Under the electronics bay of a small quadcopter, a cover closes the space between four propeller rings. It is clamped up against the underside of the ring guard.

Requirements, in mm from the frame's centre:
- M2 screws from below at (±23.5, 0) and (0, ±23.5), running up through the guard into standoffs.
- Four ring bores of radius 40.8, centred at (±41.8, ±41.8), must stay fully open.
- An optional board with M2 holes 20 square, turned 45°, may be mounted on it.
- The boards above need cooling air.
- In a hard landing the screw heads touch the floor and bring up to 50 N in all.
- Ground clearance is short, so it should be thin.
- 300 a year.

The four ring bores leave a four-pointed star, and the screws sit in its points. I cut the star from a 27 mm radius disc and hold its edges 0.4 mm back from the bores, so a slightly misplaced plate still does not show inside a ring. The corners are rounded to 1.5 mm.

It is 2 mm phenolic laminate, drilled and routed from sheet. Landing loads enter at the screw heads, straight below the guard and standoffs, so the plate is mostly squeezed and hardly bent. That is why it can be thin.

Three vents, 3 mm wide and 18, 22 and 18 mm long, lie along a diagonal. There they keep clear of the four holes for the optional board, which fall on the x and y axes 14.1 mm from the centre.

The model, in FreeCAD:

```python
"""Bottom plate."""

import math

import FreeCAD as App
import Part
from FreeCAD import Vector

M2_CUT = 2.1  # M2 clearance in the laminate
POST = 23.5  # the side standoffs from the centre
POSTS = [(POST, 0), (0, POST), (-POST, 0), (0, -POST)]
MINI_PATTERN = 20  # M2 square of mini stacks
MINI_R = MINI_PATTERN * math.cos(math.radians(45))
RING_CENTRE = 41.8
RING_IN = 40.8
BOTTOM_T, BOTTOM_REACH, BOTTOM_INSET, BOTTOM_CORNER = 2, 27, 0.4, 1.5
VENT_W, VENT_PITCH, VENT_LENGTHS = 3, 6, (18, 22, 18)

ORIGIN = Vector(0, 0, 0)
Z = Vector(0, 0, 1)


def arc(a, b, c):
    return Part.Arc(a, b, c).toShape()


def swap(p):
    """Mirror a point across the diagonal x = y."""
    return Vector(p.y, p.x, p.z)


def slot(length, width, y):
    """Slot along x, centred on (0, y)."""
    r = width / 2
    x = length / 2 - r
    wire = Part.Wire([
        Part.LineSegment(Vector(-x, y - r, 0), Vector(x, y - r, 0)).toShape(),
        arc(Vector(x, y - r, 0), Vector(x + r, y, 0), Vector(x, y + r, 0)),
        Part.LineSegment(Vector(x, y + r, 0), Vector(-x, y + r, 0)).toShape(),
        arc(Vector(-x, y + r, 0), Vector(-x - r, y, 0), Vector(-x, y - r, 0)),
    ])
    return Part.Face(wire).extrude(Vector(0, 0, BOTTOM_T))


# centre of the corner round between the rim and the ring cutout
ring = Vector(RING_CENTRE, RING_CENTRE, 0)
ring_r = RING_IN + BOTTOM_INSET
to_rim_r = BOTTOM_REACH - BOTTOM_CORNER
to_ring_r = ring_r + BOTTOM_CORNER
angle = math.pi / 4 - math.acos(
    (to_rim_r**2 + ring.Length**2 - to_ring_r**2) / (2 * to_rim_r * ring.Length)
)
rim_dir = Vector(math.cos(angle), math.sin(angle), 0)
corner = rim_dir * to_rim_r
ring_dir = (ring - corner).normalize()

rim_end = corner + rim_dir * BOTTOM_CORNER
corner_mid = corner + (rim_dir + ring_dir).normalize() * BOTTOM_CORNER
ring_end = corner + ring_dir * BOTTOM_CORNER
ring_mid = ring * (1 - ring_r / ring.Length)

# one quarter of the star, repeated around the centre
quarter = [
    arc(Vector(rim_end.x, -rim_end.y, 0), Vector(BOTTOM_REACH, 0, 0), rim_end),
    arc(rim_end, corner_mid, ring_end),
    arc(ring_end, ring_mid, swap(ring_end)),
    arc(swap(ring_end), swap(corner_mid), swap(rim_end)),
]
star = Part.Wire([e.rotated(ORIGIN, Z, 90 * k) for k in range(4) for e in quarter])
plate = Part.Face(star).extrude(Vector(0, 0, BOTTOM_T))

cuts = []
for k, length in enumerate(VENT_LENGTHS):  # cooling air for the boards
    vent = slot(length, VENT_W, (k - 1) * VENT_PITCH)
    cuts.append(vent.rotated(ORIGIN, Z, 45))
for x, y in POSTS:
    cuts.append(Part.makeCylinder(M2_CUT / 2, BOTTOM_T, Vector(x, y, 0)))
for k in range(4):  # 20 x 20 board, turned by 45 degrees
    a = math.radians(90 * k)
    centre = Vector(MINI_R * math.cos(a), MINI_R * math.sin(a), 0)
    cuts.append(Part.makeCylinder(M2_CUT / 2, BOTTOM_T, centre))

result = plate.cut(cuts)
Part.show(result)
```
